The controls of a warehouse vehicle, under 2 kg in all, need one carrier, which is built up on the bench and then lowered in, 300 times a year. In mm from the carrier's middle, the floor offers M5 threads at (-69, ±40) and (138, ±40), with 11 mm holes under (-64, 0) and (136, 0), and there is room to lower it in from x = -153 to 146.7, where bolt heads stand out, and from y = -62.5 to 64. On it go a 216 mm top-hat rail, held by M4 screws at those last two points, with units 90 mm deep, and a circuit board on M3 standoffs at (-136, ±43) and (-80, ±43).

Light equipment on a flat floor needs little more than a sheet that stays flat while it is carried. The tray is 2 mm galvanised steel, laser-cut and bent, and needs no paint.

It measures 288 × 112 mm, so it goes in with 2.7 mm to spare at the bolt heads on its +x end, and at least 6.5 mm on the other three sides. Both long edges are turned up 14 mm. These lips stiffen the sheet and give the hands something to hold, and they stand 9 mm clear of the units on the rail.

Nobody can reach below the tray once it is on the bench fixture or the floor, so the rail's screws go into M4 clinch nuts, pressed into 5.4 mm holes from below. The nuts drop into the floor's 11 mm holes, and the tray lies flat. The board's standoffs are pressed into 4.2 mm holes. Four 5.5 mm holes take the floor screws.

CAD program (FreeCAD, mm):

```python
"""Tray."""

import FreeCAD as App
import Part
from FreeCAD import Vector

CLEAR = {3: 3.4, 4: 4.5, 5: 5.5, 6: 6.6, 8: 9, 10: 11, 12: 13.5}
SKIN_R = 2
TRAY = (288, 112, 2)
TRAY_LIP = 14
TRAY_FEET = [(x, y) for x in (-69, 138) for y in (-40, 40)]
CLINCH_HOLE, STANDOFF_HOLE = 5.4, 4.2  # for M4 nuts and M3 standoffs
DIN_RAIL_X = 36
DIN_RAIL_PITCH = 200
HUB_BOARD_X = -108
HUB_HOLES = (56, 86)
DIN_RAIL_SCREWS = [(DIN_RAIL_X + s * DIN_RAIL_PITCH / 2, 0) for s in (-1, 1)]
HUB_POSTS = [(HUB_BOARD_X + i * HUB_HOLES[0] / 2, j * HUB_HOLES[1] / 2) for i in (-1, 1) for j in (-1, 1)]


def rounded_block(length, width, height, z, r):
    """A block centred on x and y, standing on height z, its two long bottom edges rounded."""
    block = Part.makeBox(length, width, height, Vector(-length / 2, -width / 2, z))
    edges = [e for e in block.Edges if abs(e.CenterOfMass.z - z) < 1e-6 and abs(e.CenterOfMass.x) < 1e-6]
    return block.makeFillet(r, edges)


def holes(points, diameter):
    """Drills through the floor of the tray."""
    return [Part.makeCylinder(diameter / 2, TRAY[2] + 2, Vector(x, y, -1)) for x, y in points]


def make_tray():
    length, width, t = TRAY
    outside = rounded_block(length, width, TRAY_LIP, 0, SKIN_R + t)
    inside = rounded_block(length + 2, width - 2 * t, TRAY_LIP, t, SKIN_R)
    part = outside.cut(inside)
    drills = holes(TRAY_FEET, CLEAR[5])
    drills += holes(DIN_RAIL_SCREWS, CLINCH_HOLE)
    drills += holes(HUB_POSTS, STANDOFF_HOLE)
    return part.cut(drills).removeSplitter()


result = make_tray()
Part.show(result)
```
